A narrow pull-out rack in an aquarium cabinet holds 8 kg of bottles, up to 160 mm tall. Its front and back are closed, so the bottles leave sideways once the rack is out. Design the side wall; it is used twice, 2,000 a year.

Heights are from the rack's underside, depths from its front.
- Rack: 170 mm wide outside, 520 mm deep; 620 mm of height is free.
- Base: 25 mm thick, at the bottom, full depth.
- Front and back: 12 mm boards standing on the base.
- Two shelves: 12 mm thick, tops at 285 and 545 mm.
- Glides: two fixed 20 mm heads bear on the wall's outside at 576 mm height, 42 and 122 mm behind the front when shut. The rack runs 371 mm forward past them.

Expect damp and spilled liquids.

The glides set the height. They touch a strip from 566 to 586 mm, so the wall is 600 mm high and its outside stays plain up there for the whole stroke.

Below that, two windows of 180 × 440 mm let the bottles out. Each starts 40 mm above its floor, as a lip. A 160 mm bottle lifted over the lip reaches 200 mm, and the window ends at 220 mm. The corners have a 20 mm radius, which a router cuts in one pass and which leaves no sharp notch.

The wall is 12 mm exterior plywood, painted on faces and edges against damp and spills. Rebates 6 mm deep take base, front and back, and grooves of the same depth take the shelves, so the glued joints also rest on wood. The grooves are 12.4 mm wide, which leaves the shelves 0.4 mm for paint and glue. The wall is the same front to back, so one piece serves left and right.

CAD program (CadQuery, mm):

```python
"""Rack side, lying with its inner face on z = 0. x is the height and y the depth, both from the wall's middle: the underside is at x = -300."""

import cadquery as cq

DECK = 25
THIN = 12
REBATE = 6
PLAY = 0.4
CORNER_R = 20
RACK_D = 520
RACK_H = 600
RACK_PITCH = 260
RACK_WINDOW = (180, 440)
SIGNS = (-1, 1)
RACK_LEVELS = [DECK + n * RACK_PITCH - RACK_H / 2 for n in range(3)]
RACK_WINDOWS = [(z + RACK_PITCH / 2, 0) for z in RACK_LEVELS[:2]]
RACK_REBATES = [((DECK - RACK_H) / 2, 0, DECK, RACK_D)] + [(0, s * (RACK_D - THIN) / 2, RACK_H, THIN) for s in SIGNS]
RACK_GROOVES = [(z - (THIN - PLAY) / 2, 0, THIN + PLAY, RACK_D) for z in RACK_LEVELS[1:]]


def groove(body, *grooves):
    """Grooves and rebates, each as its middle x, y and its sizes along x and y."""
    for x, y, length, width in grooves:
        body = body.moveTo(x, y).rect(length, width).cutBlind(-REBATE)
    return body


side = cq.Workplane("XY").rect(RACK_H, RACK_D).extrude(-THIN)
side = groove(side, *RACK_REBATES, *RACK_GROOVES)
windows = cq.Workplane("XY").pushPoints(RACK_WINDOWS).rect(*RACK_WINDOW).extrude(-THIN).edges("|Z").fillet(CORNER_R)
side = side.cut(windows)

result = side
```
